- Takes a robot wrist's bend drive across to a pinion shaft beside it, at 1:1.
- Datum: the outer face of the pinion shaft's bearing, 0 mm.
- Mate: 34 teeth, module 1.5, on a centre 51 mm away, with its teeth from 28 to 40 mm.
- Pinion shaft: 17.011 mm, with a 5 × 5 × 16 key sunk 3 mm. It ends at 39.5 mm.
- The gear must also press on the bearing's inner ring: an end screw pushes it there with about 10 kN.
- A fixed plate with a 33 mm hole fills 0 to 6 mm.
- Another gear, 54 mm across, turns on the mate's axis from 13 to 25 mm.
- Chamber radius 30 mm.
- Peak torque 40 Nm, reversing, in oil; little play allowed.
- 1,000 needed each year.

Ratio, module and centre distance leave no choice of teeth: 34, with a 54 mm tip circle. At 40 Nm they carry 1,570 N on a 12 mm face. The flank pressure is about 1,070 MPa, too much for soft steel, so the gear is 16MnCr5, hobbed and case-hardened. Bore and teeth are ground last, to take out the hardening distortion and keep play small.

The hub is 28 mm across and reaches from the teeth to the bearing, 40 mm in all. It passes the fixed plate with 2.5 mm of room and the neighbouring gear with 10 mm, and hands the screw's clamp to the inner ring.

The 17 mm bore is a light press on the shaft. The key's side is the most heavily loaded place: 4,700 N on 22 mm² is 214 MPa at peak, before friction takes its share.

The part in CadQuery (millimetres):

```python
"""Bend offset gear. z runs from its toothed end toward the bearing, whose outer face, the brief's datum, lies at z = 40."""

import math
import cadquery as cq

LEAD = 0.5  # lead-in chamfer

# A DIN 6885 key in a shaft of that diameter.
SHAFT = 17
KEY_WIDTH = 5
KEY_HEIGHT = 5
KEY_SUNK = 3
KEY_ROOF = SHAFT / 2 - KEY_SUNK + KEY_HEIGHT + 0.3

MODULE = 1.5
COUNT = 34
BACKLASH = 0.02  # off each ground tooth
TIP = MODULE * (COUNT + 2)
TOOTH_WIDTH = 12

HUB = 28
LENGTH = 40


def polar(r, angle):
    return r * math.cos(math.radians(angle)), r * math.sin(math.radians(angle))


def flank(module, count, backlash):
    """(radius, half angle of the tooth) from the root to just over the tip of a 20 degree involute."""
    pitch, pressure = module * count / 2, math.radians(20)
    base, root, tip = pitch * math.cos(pressure), pitch - module * 1.25, pitch + module * 1.04

    def involute(r):
        a = math.acos(min(base / r, 1))
        return math.tan(a) - a

    half = (module * math.pi / 2 - backlash) / (2 * pitch) + involute(pitch)
    return [(r, math.degrees(half - involute(r))) for r in (root, base, base + 0.4 * (tip - base), tip)]


def toothed_wheel():
    side, step = flank(MODULE, COUNT, BACKLASH), 360 / COUNT
    outline = cq.Workplane("XY")
    for k in range(COUNT):
        left, right = ([polar(r, k * step + s * a) for r, a in side] for s in (-1, 1))
        outline = outline.lineTo(*left[0]) if k else outline.moveTo(*left[0])
        # Arcs for the involute, and a line where the flank runs on below the base circle.
        outline = (
            outline.lineTo(*left[1])
            .threePointArc(left[2], left[3])
            .lineTo(*right[3])
            .threePointArc(right[2], right[1])
            .lineTo(*right[0])
        )
    disc = cq.Workplane("XY").circle(TIP / 2).extrude(TOOTH_WIDTH)
    return outline.close().extrude(TOOTH_WIDTH).intersect(disc)


hub = (
    cq.Workplane("XY", origin=(0, 0, TOOTH_WIDTH))
    .circle(HUB / 2)
    .extrude(LENGTH - TOOTH_WIDTH)
    .faces(">Z").edges().chamfer(LEAD)
)

bore = (
    cq.Workplane("XZ")
    .polyline([
        (0, 0),
        (SHAFT / 2 + LEAD, 0),
        (SHAFT / 2, LEAD),
        (SHAFT / 2, LENGTH - LEAD),
        (SHAFT / 2 + LEAD, LENGTH),
        (0, LENGTH),
    ])
    .close()
    .revolve(360, (0, 0, 0), (0, 1, 0))
)

keyway = cq.Workplane("XY").box(KEY_ROOF, KEY_WIDTH, LENGTH, centered=(False, True, False))

result = toothed_wheel().union(hub).cut(bore).cut(keyway)
```
